This piece closes the nose of a small camera drone and holds its two headlights; 50,000 are needed a year. Measure x from the centre plane, y aft from the middle of the rotor pattern and z up from the rear feet. It meets the upper shell at y -64.5, where the nose is 62.4 mm wide and its roof reaches about z 53, and it sits over a chin that reaches about z 38, whose front edge lies at y -75.5 out to x ±16 and runs back to y -64.5 at x ±29. Two ears on the body, at x ±12.9, y -78.3, have their undersides at z 38.7 and take 1.7 mm thread-forming screws from below. The headlights are 5 mm LEDs with 5.8 mm flanges, on axes at x ±23.1, z 41.8, facing forward; each lead ends in a two-way plug about 3 × 2.8 mm that must pass to the inside. It sees handling and light bumps, indoors and out.

The shape is mostly appearance, with two lamps and two screws to place exactly. I mould it in ABS with 1.2 mm walls. It is open at the back, so it draws forward out of its mould, and only the two screw wells need a slide from below.

Each LED drops from the front into a seat at y -74.4, which narrows to 5.8 mm at its floor. The floor behind it is 1.2 mm thick and has a 3.6 × 3.1 mm slot, through which the plug passes, so the lamp can be wired before it is fitted. The seat doesn't grip the flange, so the LED is glued in. Round the seat an oval cup widens towards the front; the lamp's dome stands out of it but ends behind the tip of the nose. The bezels stand 0.7 mm proud of the nose.

Under each ear a block carries a 3.5 mm well for the screw head and leaves 1.2 mm of plastic to clamp. The screws are hidden from above and ahead.

The part in CadQuery (millimetres):

```python
"""Fascia."""

import math
import cadquery as cq

WALL = 1.2
DRAFT, DEEP_DRAFT = 0.7, 0.55  # walls; ribs and bores
SHELL_CLEAR = 1.9
SHELL_HEAD = 3.5
FASCIA_Y = -64.5
NOSE_ROWS = [(-88, 30.2, 37.2, 38.6, 43.2, 45.2, 46.2), (-76, 30.8, 35.8, 37.5, 45.3, 49.2, 50.8), (-64, 31.2, 34.4, 37.2, 47.4, 51.8, 53.6),
             (-50, 31.2, 33.5, 38.1, 49.6, 54, 56), (-34, 31.2, 33.3, 38.3, 52.4, 55.8, 57.5), (-18, 31.2, 33.3, 38.3, 53.8, 56.6, 58), (-2, 31.2, 33.3, 38.3, 53.8, 56.6, 57.8)]
NOSE_PLAN = [(0, -85, 120), (14.3, -84, 1.5), (33, -72.8), (33, -24.9), (17, -12, 4), (9, -7, 6)]
CHIN_EDGE = [(16, -75.5), (23.2, -68.7), (29, FASCIA_Y)]
NOSE_RIDGE_X, NOSE_RIDGE = 16.7, [(-84, 1.9, 35.7), (-75, 1.9, 35), (-58, 0.9, 34.1)]  # y, half width, crest
NOSE_SCREW, NOSE_SEAT, CHIN_TOP = (12.9, -78.3), 38.7, 38.3
BEZEL = [(14.2, 38.6, 2), (18, 36.4, 4), (30.7, 37.2, 2.2), (30.7, 46, 3), (26.6, 49.2, 4), (20, 48.6, 6), (14.2, 45.9, 2)]
BEZEL_PROUD, LAMP_RECESS, LAMP_OVAL = 0.7, 3.2, (13.4, 9.0)
LAMP_X, LAMP_Z, LAMP_SEAT, LAMP_FLANGE = 23.1, 41.8, -74.4, 5.8  # seat of a 5 mm LED
LAMP_GROOVE_X, LAMP_GROOVE, LAMP_SLOT = 16.5, 2.4, (3.6, 3.1)  # the slot passes a two-way JST SH plug


class Disc:
    def __init__(self, u, v, d):
        self.u, self.v, self.d = u, v, d


def plane(axis, at):
    """The workplane square to an axis."""
    name, origin = {"x": ("YZ", (at, 0, 0)), "y": ("XZ", (0, at, 0)), "z": ("XY", (0, 0, at))}[axis]
    return cq.Workplane(name, origin=origin)


def rect(u0, u1, v0, v1, r=0):
    return [(u0, v0, r), (u1, v0, r), (u1, v1, r), (u0, v1, r)]


def centred(u, v, wide, long, r=0):
    return rect(u - wide / 2, u + wide / 2, v - long / 2, v + long / 2, r)


def flipped(shape):
    return Disc(-shape.u, shape.v, shape.d) if isinstance(shape, Disc) else [(-c[0], *c[1:]) for c in reversed(shape)]


def both(*shapes):
    """Each shape and its mirror image."""
    return [*shapes, *map(flipped, shapes)]


def symmetric(half):
    return [*half, *flipped([c for c in half if c[0]])]


def sketch(shape, axis, at, inset=0.0):
    """The outline of a disc, or of corners (u, v, radius), drawn in by inset all round."""
    if isinstance(shape, Disc):
        return plane(axis, at).moveTo(shape.u, shape.v).circle(shape.d / 2 - inset)
    if sum(a[0] * b[1] - b[0] * a[1] for a, b in zip(shape, [*shape[1:], shape[0]])) < 0:
        shape = shape[::-1]
    flat, bends = [cq.Vector(c[0], c[1], 0) for c in shape], []
    for k, corner in enumerate(shape):
        a, b = (flat[k] - flat[k - 1]).normalized(), (flat[(k + 1) % len(flat)] - flat[k]).normalized()
        turn = math.atan2(a.cross(b).z, a.dot(b))
        inward = cq.Vector(-a.y - b.y, a.x + b.x, 0).normalized()
        tip = flat[k] + inward * (inset / math.cos(turn / 2))
        r = max(corner[2] - math.copysign(1, turn) * inset, 0.25) if corner[2:] and corner[2] else 0
        run, bulge = r * math.tan(abs(turn) / 2), math.copysign(r / math.cos(turn / 2) - r, turn)
        bends.append((tip - a * run, tip + inward * bulge, tip + b * run))
    end = bends[0][0]
    outline = plane(axis, at).moveTo(end.x, end.y)
    for start, middle, stop in bends:
        if (start - end).Length > 1e-6:
            outline = outline.lineTo(start.x, start.y)
        if (stop - start).Length > 1e-6:
            outline = outline.threePointArc((middle.x, middle.y), (stop.x, stop.y))
        end = stop
    return outline.close()


def pad(shapes, start, end, draft=0.0, axis="z", inset=0.0):
    """Extrudes the shapes along an axis; they narrow from start to end by the draft."""
    distance = start - end if axis == "y" else end - start  # the XZ plane faces -y
    body = cq.Workplane()
    for shape in shapes:
        body = body.union(sketch(shape, axis, start, inset).extrude(distance, taper=draft))
    return body


def loft(sections, ruled=False):
    return cq.Workplane(obj=cq.Solid.makeLoft([s.val() for s in sections], ruled))


def nose_skin(inset):
    """Shoulders and hood."""
    def row(y, half, under, edge, eave, hip, ridge):
        return sketch(symmetric([(half - 7, under, 8), (half, edge, 1.8), (half, eave, 1.8), (half - 10, hip, 12), (0, ridge, 70)]), "y", y, inset)

    nose = loft([row(*r) for r in NOSE_ROWS])
    for side in (1, -1) if not inset else ():
        x = side * NOSE_RIDGE_X
        nose = nose.union(loft([sketch([(x - half, crest + 1.5), (x, crest - 0.15, 0.4), (x + half, crest + 1.5)], "y", y)
                                for y, half, crest in NOSE_RIDGE], ruled=True))
    return nose.intersect(pad([symmetric(NOSE_PLAN)], 30, 62, inset=inset))


def chin_opening():
    return symmetric([*CHIN_EDGE, (CHIN_EDGE[2][0] + 0.5, -60)])


def bezel_face(depth):
    """All that lies behind the left bezel's slanted face, taken depth further back."""
    (x0, y0, _), (x1, y1) = NOSE_PLAN[1:3]
    line = lambda x: y0 + (y1 - y0) * (x - x0) / (x1 - x0) - BEZEL_PROUD + depth
    return [(10, line(10)), (36, line(36)), (36, -60), (10, -60)]


def bezels(inset):
    frames = pad(both(BEZEL), FASCIA_Y + 2, -90, DRAFT, "y", inset - 0.1)
    return frames.intersect(pad(both(bezel_face(1.2 * inset)), 30, 55))


def lamp_recesses(grow):
    recesses = pad(both(Disc(LAMP_GROOVE_X, LAMP_Z + 0.4, LAMP_GROOVE)), -90, -76, DRAFT, "y", -grow - 0.1)
    for side in (1, -1):
        x = side * (LAMP_X - 0.4)
        front = plane("y", -90).moveTo(x, LAMP_Z + 0.5).ellipse(LAMP_OVAL[0] / 2 + 0.4 + grow, LAMP_OVAL[1] / 2 + 0.4 + grow)
        back = plane("y", -68).moveTo(x, LAMP_Z + 0.3).ellipse(LAMP_OVAL[0] / 2 - 0.7 + grow, LAMP_OVAL[1] / 2 - 0.7 + grow)
        recesses = recesses.union(loft([front, back], ruled=True))
    return recesses.cut(pad(both(bezel_face(LAMP_RECESS + 1.2 * grow)), 30, 55))


def fascia_skin(inset):
    return (
        nose_skin(inset)
        .intersect(pad([[(-90, 44.6), (-75, 30.6), (-60, 30.6), (-60, 60), (-90, 60)]], -40, 40, axis="x", inset=inset))
        .union(bezels(inset))
    )


outside, room, within = fascia_skin(0), fascia_skin(WALL), fascia_skin(WALL / 2)
recesses, cups = lamp_recesses(0), lamp_recesses(WALL)
x, y = NOSE_SCREW
inner = (
    cups
    .union(pad(both(Disc(LAMP_X, LAMP_Z, LAMP_FLANGE + 2.3)), -82, LAMP_SEAT + WALL, DRAFT, "y"))
    .union(pad(both(rect(x - 2.9, x + 2.9, 34, NOSE_SEAT + 0.08)), -86, CHIN_EDGE[0][1], DEEP_DRAFT, "y"))
    .intersect(within)
)
fascia = (
    outside
    .cut(room)
    .union(inner)
    .cut(recesses)
    .cut(pad([rect(-40, 40, FASCIA_Y, 0)], 25, 65))
    .cut(pad([chin_opening()], 25, CHIN_TOP))
    .cut(pad(both(Disc(LAMP_X, LAMP_Z, LAMP_FLANGE + 0.1)), -84, LAMP_SEAT, DEEP_DRAFT, "y", inset=-0.05))
    .cut(pad(both(centred(LAMP_X, LAMP_Z, *LAMP_SLOT, 0.3)), LAMP_SEAT, -72, axis="y"))
    .cut(pad(both(Disc(x, y, SHELL_HEAD)), 34, NOSE_SEAT - WALL))
    .cut(pad(both(Disc(x, y, SHELL_CLEAR)), NOSE_SEAT - WALL, NOSE_SEAT + 0.2))
)

result = fascia
```
